A hollow sun gear links the two planetary stages of a robot joint. Heights run forward from the rear face of the carrier that drives it.
- The carrier is 3 mm thick and has a hexagonal hole, 10 mm across flats.
- Four 21-tooth planets, module 0.6, pressure angle 20°, stand 13.2 mm from the axis, at heights 7.2 to 14.2. Their teeth are cut 0.018 mm thin; each mesh wants 0.036 mm of backlash.
- On the way there it passes through a 16 mm hole.
- A face closes the space at 14.8.
- A 6 mm shaft runs through its middle, 3.8 times as fast.
- Peak torque is 7.8 N m, which puts 284 N on each planet's tooth.
- Grease; 600 a year.

The centre distance fixes the tooth sum at 44. Beside the planets' 21 that gives 23 teeth here and a tip of 15 mm, which passes the 16 mm hole.

The gear is 14.4 mm long: 3 mm of hexagon, then teeth all the way, 0.2 mm past the planets and 0.4 mm short of the closing face. The hexagon's blank is 11.4 mm, smaller than the tooth root at 12.3 mm, so the hob runs out over it freely. Across flats it is 10.03 mm, a press fit. A lead-in of 0.5 mm would miss the middle of the flats: it leaves 10.4 mm at the end, and the carrier's hole is 10 mm across flats. So the chamfer is 0.9 mm, which leaves 9.6 mm and lets the hexagon start in the hole.

The bore is 6.1 mm, which clears the shaft by 0.05 mm all round. Round it the hexagon keeps nearly 2 mm of wall, and 7.8 N m twists it to about 46 MPa.

I use 16MnCr5, with teeth and bore case-hardened: the teeth for load, the bore in case the shaft touches it. The bore is ground last.

The model, in CadQuery:

```python
"""Second sun."""

import math
import cadquery as cq

HEX_PRESS = 0.03
EDGE, HEX_LEAD = 0.3, 0.9  # broken edge; lead-in, deep enough to reach the middle of the hexagon's flats
MODULE, PRESSURE_ANGLE, ROOT_FILLET = 0.6, 20, 0.2
SUN_TEETH = 23
BACKLASH = 0.018  # off each tooth: with the planets' play on their pins, just under 15 arc-minutes at the output
SUN_D = MODULE * (SUN_TEETH + 2)
CARRIER_T = 3
HEX_AF = 10
SUN_L, HEX_BLANK_D, SUN_BORE = 14.4, 11.4, 6.1
SUN_OUT = [(HEX_BLANK_D, 0, HEX_LEAD), (HEX_BLANK_D, CARRIER_T), (SUN_D, CARRIER_T), (SUN_D, SUN_L, EDGE)]
SUN_IN = [(SUN_BORE, 0, EDGE), (SUN_BORE, SUN_L, EDGE)]


def polar(radius, angle):
    return radius * math.cos(math.radians(angle)), radius * math.sin(math.radians(angle))


def chamfered(outside, inside):
    """The two contours as (diameter, z) points, each chamfer worked out into its two ends."""
    loop = [*outside, *reversed(inside)]
    points = []
    for k, (d, z, *chamfer) in enumerate(loop):
        ends = []
        for d1, z1, *_ in (loop[k - 1], loop[(k + 1) % len(loop)]) if chamfer else ():
            share = chamfer[0] / math.hypot((d1 - d) / 2, z1 - z)
            ends.append((d + (d1 - d) * share, z + (z1 - z) * share))
        points.append(ends or [(d, z)])
    return sum(points[:len(outside)], []), sum(points[len(outside):], [])[::-1]


def half_section(outside, inside):
    """The sketch that a turned piece is revolved from."""
    outer, inner = chamfered(outside, inside)
    return cq.Workplane("XZ").polyline([(d / 2, z) for d, z in outer + inner[::-1]]).close()


def flank(teeth, inner_r, outer_r, thinner, steps=4):
    """One involute flank of the tooth on +x, from root to tip, as (radius, angle)."""
    pitch_r = MODULE * teeth / 2
    base_r = pitch_r * math.cos(math.radians(PRESSURE_ANGLE))
    involute = lambda r: math.sqrt((r / base_r) ** 2 - 1) - math.acos(base_r / r)
    half = (math.pi * MODULE / 2 - thinner) / (2 * pitch_r) + involute(pitch_r)
    start = max(inner_r, base_r)
    radii = [start + (outer_r - start) * (k / steps) ** 1.5 for k in range(steps + 1)]
    return [(r, math.degrees(half - involute(r))) for r in radii]


def toothed(sketch, teeth, inner_r, outer_r, thinner):
    """Adds a wheel's outline to the sketch, with a tooth on +x."""
    side, step = flank(teeth, inner_r, outer_r, thinner), 360 / teeth
    foot = side[0][1]
    spread = math.degrees(ROOT_FILLET / inner_r)
    middle = (inner_r + 0.4 * ROOT_FILLET, foot + 0.3 * spread)  # of the root fillet
    wheel = sketch.moveTo(*polar(inner_r, -foot - spread))
    for at in (k * step for k in range(teeth)):
        rising = [polar(r, at - a) for r, a in side]
        falling = [polar(r, at + a) for r, a in reversed(side)]
        wheel = (
            wheel.threePointArc(polar(middle[0], at - middle[1]), rising[0])
            .spline(rising[1:], includeCurrent=True)
            .threePointArc(polar(outer_r, at), falling[0])
            .spline(falling[1:], includeCurrent=True)
            .threePointArc(polar(middle[0], at + middle[1]), polar(inner_r, at + foot + spread))
            .threePointArc(polar(inner_r, at + step / 2), polar(inner_r, at + step - foot - spread))
        )
    return wheel.close()


def tooth_gaps(teeth, z):
    """What the hob takes from a sun or planet, sketched at height z."""
    pitch_r = MODULE * teeth / 2
    blank = cq.Workplane("XY", origin=(0, 0, z)).circle(pitch_r + 2 * MODULE)
    return toothed(blank, teeth, pitch_r - 1.25 * MODULE, pitch_r + 1.1 * MODULE, BACKLASH)


around_hex = (
    cq.Workplane("XY")
    .circle(SUN_D / 2)
    .polygon(6, (HEX_AF + HEX_PRESS) / math.cos(math.radians(30)))
    .extrude(CARRIER_T)
)

sun = (
    half_section(SUN_OUT, SUN_IN)
    .revolve(360, (0, 0, 0), (0, 1, 0))
    .cut(tooth_gaps(SUN_TEETH, CARRIER_T).extrude(SUN_L - CARRIER_T))
    .cut(around_hex)
)

result = sun
```
